A motor can sits in line with a robot arm, just beyond the shoulder. This part joins the can's back to the end of the shoulder piece.

Datum: the can's axis.
- Shoulder piece: end face 58 mm wide (along y) and 16 mm thick, with M6 threads 16 mm deep at y ±21 mm.
- Can: flat back of 98 mm diameter, four M6 threads on an 80 mm circle at 45° to y. It must seat flat. Its hollow shaft, 20 mm across with a 14 mm bore, ends flush in the middle of this back and turns.
- A connector block, 10 × 16 mm, stands 6 mm out of the back, centred at x 22 mm. Its plug must be reachable with the can fitted.
- Bending moment in the y direction: up to 72 Nm. In the x direction: as much, when the arm swings sideways.
- The shoulder piece is fastened first, then the can.
- Outdoors. Ten a year.

Both neighbours are flat and face each other, so a flat disc nearly does: 102 mm across, laser-cut from 6 mm 6061, then countersunk and recessed.

A plain disc would rub on the end of the can's turning shaft, because there would be no gap between them. So the disc has a round recess in the middle of the can's side, 22 mm across and 1 mm deep. It clears the shaft by 1 mm at its end and all round, and leaves 3 mm to the window and to the sinks.

- Two M6 countersunk screws at y ±21 mm hold it to the shoulder piece. Their heads lie flush, because the can covers them. The sinks are 3.4 mm deep and leave 2.6 mm of straight hole under the head; a 4 mm plate would have almost none.
- 72 Nm over 42 mm is 1.7 kN per screw, which M6 holds easily.
- In x the screws have only 8 mm to the edge of the shoulder piece: 72 Nm / 8 mm / 2 = 4.5 kN per screw. A countersunk M6 of class 8.8 takes some 9 kN, so this holds too, but both screws must be fully tightened.
- Four 6.6 mm holes on the 80 mm circle take the can's screws from the shoulder side. They lie 28 mm out in x, well clear of the 16 mm thick piece, so a key reaches them.
- A 16 × 20 mm window lets the connector block through with 2 to 3 mm all round, and the plug goes on from behind.

The part in build123d (millimetres):

```python
"""Motor plate."""

import math
from collections import namedtuple
from functools import cache
from itertools import groupby
from build123d import *

Z = Vector(0, 0, 1)
CUT = Mode.SUBTRACT
HERE = Location()
STANDING = (Align.CENTER, Align.CENTER, Align.MIN)


def sin(angle):
    return math.sin(math.radians(angle))


def cos(angle):
    return math.cos(math.radians(angle))


CASE_CIRCLE = 80
SOCKET_R = 22
LINK_SCREW = 21
MOTOR_PLATE_D, MOTOR_PLATE_T = 102, 6
SHAFT_RECESS = (22, 1)  # diameter, depth: the can's shaft turns flush with its back
PITCH = {2.5: 0.45, 3: 0.5, 4: 0.7, 5: 0.8, 6: 1, 8: 1.25}
CLEAR = {2.5: 2.9, 3: 3.4, 4: 4.5, 5: 5.5, 6: 6.6}
LEAD_IN = 0.3  # the chamfer on reamed and bored holes


def frame(at, along, across=None):
    """A place whose z points along."""
    return Location(Plane(Vector(at), x_dir=across, z_dir=along))


def spot(place, x=0, y=0, z=0):
    return (place * Pos(x, y, z)).position


def way(place, direction=Z):
    return spot(place, *direction) - place.position


def circle_of(d, count=4, start=45, centre=(0, 0)):
    return [(centre[0] + d / 2 * cos(start + 360 * k / count), centre[1] + d / 2 * sin(start + 360 * k / count)) for k in range(count)]


def level(points, z):
    return [(x, y, z) for x, y in points]


def outline(points, discs=(), plane=Plane.XY):
    """A sketch through corners (x, y) or (x, y, radius), with discs (x, y, radius) added."""
    with BuildSketch(plane) as sketch:
        area = sum(a[0] * b[1] - a[1] * b[0] for a, b in zip(points, [*points[1:], points[0]]))
        Polygon(*[p[:2] for p in (points if area > 0 else points[::-1])], align=None)
        for x, y, r in discs:
            with Locations((x, y)):
                Circle(r)
        for x, y, r in (p for p in points if len(p) > 2):
            fillet(sketch.vertices().sort_by_distance((x, y, 0))[0], r)
    return sketch.sketch


def oblong(x0, x1, y0, y1, r=0):
    return [(x, y, r) if r else (x, y) for x, y in ((x0, y0), (x1, y0), (x1, y1), (x0, y1))]


def slab(points, z0, z1, mode=Mode.ADD, discs=(), on=HERE):
    """An outline in x and y, extruded along z."""
    extrude(on * outline(points, discs, Plane.XY.offset(z0)), amount=z1 - z0, dir=way(on), mode=mode)


def block(x0, x1, y0, y1, z0, z1, mode=Mode.ADD, r=0, on=HERE):
    slab(oblong(x0, x1, y0, y1, r), z0, z1, mode, on=on)


def boss(at, along, d, length, mode=Mode.ADD, on=HERE):
    with Locations(on * frame(at, along)):
        Cylinder(d / 2, length, align=STANDING, mode=mode)


Drilling = namedtuple("Drilling", "at along d depth kind blind sink seat")


def holes(points, along, d, depth, kind="drill", blind=False, sink=0, seat=None):
    """Holes of one size. kind: drill, ream or tap; sink: a countersink's diameter; seat: a counterbore's diameter and depth."""
    return [Drilling(Vector(p), along, d, depth, kind, blind, sink, seat) for p in points]


def cut_holes(table):
    for (d, depth, kind, blind, sink, seat), alike in groupby(table, lambda h: h[2:]):
        with Locations([frame(h.at, h.along) for h in alike]):
            Cylinder(d / 2, depth, align=STANDING, mode=CUT)
            if kind == "tap" and blind:
                Cylinder((d - PITCH[d]) / 2, depth + 3 * PITCH[d], align=STANDING, mode=CUT)
            mouth = sink or (d + 2 * LEAD_IN if kind == "ream" else 0)
            if mouth:
                Cone(mouth / 2, 0, mouth / 2, align=STANDING, mode=CUT)
            if seat:
                Cylinder(seat[0] / 2, seat[1], align=STANDING, mode=CUT)


def sunk(m):
    """The countersink of an ISO 10642 screw."""
    return 2.24 * m


CASE_SCREWS = circle_of(CASE_CIRCLE)
MOTOR_PLATE_HOLES = holes([(0, y, MOTOR_PLATE_T) for y in (-LINK_SCREW, LINK_SCREW)], -Z, CLEAR[6], MOTOR_PLATE_T, sink=sunk(6))


@cache
def make_motor_plate():
    with BuildPart() as p:
        boss((0, 0, 0), Z, MOTOR_PLATE_D, MOTOR_PLATE_T)
        boss((0, 0, MOTOR_PLATE_T), -Z, *SHAFT_RECESS, CUT)
        block(SOCKET_R - 8, SOCKET_R + 8, -10, 10, 0, MOTOR_PLATE_T, CUT, 3)
        cut_holes(holes(level(CASE_SCREWS, 0), Z, CLEAR[6], MOTOR_PLATE_T) + MOTOR_PLATE_HOLES)
    return p.part


result = make_motor_plate()
```
